A fuse link hangs by its head from the top of a fuse tube. The head carries 100 A into the link and bears its steady pull of 33 N.

Take the tube's top end as datum. It has a 13 mm bore and is 22 mm outside. The head lies on it and a screwed cap clamps it from above. Heads of this pattern are 19 mm across, and the cap allows 2 mm of thickness.

Below, the head holds two wires side by side, 2.4 mm between centres: the copper element of 1.6 mm and a stainless strain wire of 0.8 mm. A paper sheath with a 9.9 mm bore, starting 8 mm below the datum, is to be glued to the head over at least 12 mm. One link goes out with each of the 20,000 fuses made a year.

A wide button on a slim stem is a cold heading job, and copper both forms and conducts well. The 19 × 2 mm button takes up about 8 mm of the 9.5 mm stem stock. That is less than one diameter, so one blow is enough. A 0.6 mm radius joins button and stem.

The stem is 22 mm long. It leaves a 0.2 mm glue line inside the sheath and laps it by 14 mm.

Two holes, 5 mm deep, are drilled in the stem's lower end for the wires, which are then crimped. With 2.4 mm between centres, 1.2 mm of copper stays between them. The head is tinned, to keep the clamped joint from oxidising.

CAD program (FreeCAD, mm):

```python
"""Link head."""

from math import radians, tan
import FreeCAD as App
import Part
from FreeCAD import Vector

BUTTON_D, BUTTON_T, STEM_D, STEM_L = 19, 2, 9.5, 22
ELEMENT_D = 1.6
ELEMENT_X = -0.8
STRAIN_D = 0.8
STRAIN_X = 1.6
WIRE_GRIP = 5


def rounded(body, r, z, radius):
    """The body with its circular edge of radius r at height z rounded."""
    edges = [e for e in body.Edges
             if isinstance(e.Curve, Part.Circle)
             and abs(e.Curve.Radius - r) < 1e-4
             and abs(e.Curve.Center.z - z) < 1e-4]
    return body.makeFillet(radius, edges)


def drilled(d, depth):
    """A drilled hole from z = 0 upward, with its 118 degree point."""
    bore = Part.makeCylinder(d / 2, depth)
    point = Part.makeCone(d / 2, 0, d / 2 / tan(radians(59)), Vector(0, 0, depth))
    return bore.fuse(point)


def wire_seats():
    """The seats of element and strain wire as crimped shut, from z = 0 upward."""
    element = drilled(ELEMENT_D, WIRE_GRIP).translated(Vector(ELEMENT_X, 0, 0))
    strain = drilled(STRAIN_D, WIRE_GRIP).translated(Vector(STRAIN_X, 0, 0))
    return element.fuse(strain)


stem = Part.makeCylinder(STEM_D / 2, STEM_L, Vector(0, 0, -STEM_L))
button = Part.makeCylinder(BUTTON_D / 2, BUTTON_T)
head = stem.fuse(button).removeSplitter()
for r, z, radius in (
    (STEM_D / 2, -STEM_L, 0.5),
    (STEM_D / 2, 0, 0.6),
    (BUTTON_D / 2, 0, 0.5),
    (BUTTON_D / 2, BUTTON_T, 0.5),
):
    head = rounded(head, r, z, radius)
head = head.cut(wire_seats().translated(Vector(0, 0, -STEM_L)))

result = head
Part.show(result)
```
